At the outer end of a robot's wheel axle, one fastener must clamp the aluminium hub with 16.7 kN and also hold a round dust cover that hides the wheel's centre. With the hub's end face as datum, the axle's M12 thread starts 1 mm inside and is 22 mm deep, a flat washer and a conical spring washer (bore 13, 29 mm across) fill the first 8.5 mm outward, and the 4 mm cover's inner face lies at 35.5 mm, fixed by one central M6 x 12 screw. The wheel's centre hole is 40 mm, mud and rain reach the joint, and 150 are wanted each year.

An ordinary M12 bolt would clamp the hub but leave nothing to carry the cover, so I lengthen the head into a post. From the washers at 8.5 mm to the cover at 35.5 mm it is 27 mm long. Its end has an M6 thread 14 mm deep; the screw uses 8.

It starts as 27 mm hexagon bar. The first 8 mm keep the hexagon for a socket, and the rest is turned to 24 mm so that the socket slides over. 

The shank is 28 mm, which puts 18.5 mm of thread in the axle and stops short of its end. A relief 9.4 mm across and 4 mm wide under the head lets the thread run out. It is the weakest section: 16,700 / 69.4 = 241 MPa. Quenched and tempered 42CrMo4 carries that with a wide margin, and zinc keeps off rust.

CAD program (OpenSCAD, mm):

```openscad
// Axle bolt. Clamps the hub on the axle through a conical spring washer, and carries the dust cover.
// The head's underside lies at z = 0, 8.5 mm outside the hub's end face; z points outward, to the cover.

$fn = 96;
eps = 0.01;

LEAD_IN = 0.5;
INNER_TYRE_W = 298;
OUTER_TYRE_W = 392;
RIM_SHEET = 1.5;
COVER_OFFSET = 38;
HUB_PILOT = 4;
HUB_W = INNER_TYRE_W + RIM_SHEET - HUB_PILOT;
HUB_LENGTH = OUTER_TYRE_W - INNER_TYRE_W - 2 * RIM_SHEET + 2 * HUB_PILOT;
HUB_COVER_W = OUTER_TYRE_W + COVER_OFFSET;
BOLT_D = 12;
BOLT_AF = 27;
BOLT_HEX = 8;
BOLT_POST_D = 24;
BOLT_SHANK = 28;
BOLT_THREAD = 14;
BOLT_RELIEF = [9.4, 4];  // diameter, width
HUB_WASHER = [13, 35, 5];
HUB_SPRING = [13, 29, 3, 3.5];  // bore, diameter, thickness, height
BOLT_POST = HUB_COVER_W - HUB_W - HUB_LENGTH - HUB_WASHER[2] - HUB_SPRING[3];

module hexagon(across_flats) {
    circle(r = across_flats / 2 / cos(30), $fn = 6);
}

// A hole of depth h, down from z = 0.
module hole(r, h) {
    translate([0, 0, -h])
        cylinder(r = r, h = h + eps);
}

r = BOLT_D / 2;
post = BOLT_POST_D / 2;
c = LEAD_IN;
neck = BOLT_RELIEF[0] / 2;
relief = BOLT_RELIEF[1];

difference() {
    union() {
        rotate_extrude()
            polygon([
                [0, -BOLT_SHANK],
                [r - 1, -BOLT_SHANK],
                [r, 1 - BOLT_SHANK],
                [r, -relief],
                [neck, -relief],
                [neck, 0],
                [post, 0],
                [post, BOLT_POST - c],
                [post - c, BOLT_POST],
                [0, BOLT_POST]
            ]);
        linear_extrude(BOLT_HEX)
            hexagon(BOLT_AF);
    }
    translate([0, 0, BOLT_POST]) {
        hole(6 / 2, BOLT_THREAD);
        hole(5 / 2, BOLT_THREAD + 3);
    }
}
```
